Design the lamination for the stator of a four-pole induction motor with a stack 180 mm long, carrying 4.5 mWb a pole at 50 Hz. It is shrunk into a 119.8 mm aluminium seat with about 0.2 mm of interference, and surrounds a 69.4 mm rotor with a 0.3 mm gap. The winding needs 36 slots with two layers, each of 13 wires 1.22 mm over the enamel, inside 0.25 mm paper and closed by a strip toward the bore; the stack is welded along its outside, and 3,000 motors are made a year.

Over a million sheets a year pay for a progressive die, and 0.5 mm M400-50A is adequate at 50 Hz. The ring is 120 mm outside and 70 mm in the bore.

The teeth are parallel, 2.75 mm wide, so that no part of a tooth chokes before the rest. With a peak of 0.71 T in the gap they run at 0.71 × 6.11 / 2.75 = 1.6 T. The slots widen outward to a round end, and leave 8.9 mm of back iron. Half the pole flux gives it 2.25 mWb / (8.9 × 180 mm) = 1.4 T.

Each layer gets about 27 mm², of which the squares of its wires fill 13 × 1.22² = 19.3 mm². The slot mouth is 2.2 mm wide: the wires pass singly, and the tooth tips retain the closing strip. Six 2 mm round notches sink the weld seams below the rim. Each lies behind a tooth, where the back iron is deepest.

CAD program (CadQuery, mm):

```python
"""Stator sheet. With six notches for the weld seams, each behind a tooth."""

from math import cos, radians, sin, tan
import cadquery as cq

CORE_D = 120
CORE_BORE = 70
SHEET_T = 0.5
SLOTS, TOOTH_W, SLOT_MOUTH, LIP_R, SHOULDER_R, SLOT_END_R = 36, 2.75, 2.2, 35.8, 36.3, 48.3
SLOT_PITCH = 360 / SLOTS
SEAMS, SEAM_D, SEAM_ANGLE = 6, 2, 25


def slope(angle):
    return tan(radians(angle))


SLOT_LEAN = SLOT_PITCH / 2


def slot_half(r):
    """Half the width of a stator slot at r along its middle."""
    return r * slope(SLOT_LEAN) - TOOTH_W / 2 / cos(radians(SLOT_LEAN))


SLOT_END_D = 2 * slot_half(SLOT_END_R) * cos(radians(SLOT_LEAN))


def stator_slot():
    """The slot along +x from inside the bore to its round end."""
    r = SLOT_END_D / 2
    x, y = SLOT_END_R - r * sin(radians(SLOT_LEAN)), r * cos(radians(SLOT_LEAN))
    half, mouth = slot_half(SHOULDER_R), CORE_BORE / 2 - 1
    return (
        cq.Workplane("XY")
        .moveTo(mouth, -SLOT_MOUTH / 2)
        .lineTo(LIP_R, -SLOT_MOUTH / 2)
        .lineTo(SHOULDER_R, -half)
        .lineTo(x, -y)
        .threePointArc((SLOT_END_R + r, 0), (x, y))
        .lineTo(SHOULDER_R, half)
        .lineTo(LIP_R, SLOT_MOUTH / 2)
        .lineTo(mouth, SLOT_MOUTH / 2)
        .close()
        .extrude(SHEET_T)
    )


slot = stator_slot().val()
slots = (
    cq.Workplane("XY")
    .polarArray(0, 0, 360, SLOTS)
    .eachpoint(lambda loc: slot.moved(loc))
)
seams = (
    cq.Workplane("XY")
    .polarArray(CORE_D / 2, SEAM_ANGLE, 360, SEAMS)
    .circle(SEAM_D / 2)
    .extrude(SHEET_T)
)
sheet = (
    cq.Workplane("XY")
    .circle(CORE_D / 2)
    .circle(CORE_BORE / 2)
    .extrude(SHEET_T)
    .cut(slots)
    .cut(seams)
)

result = sheet
```
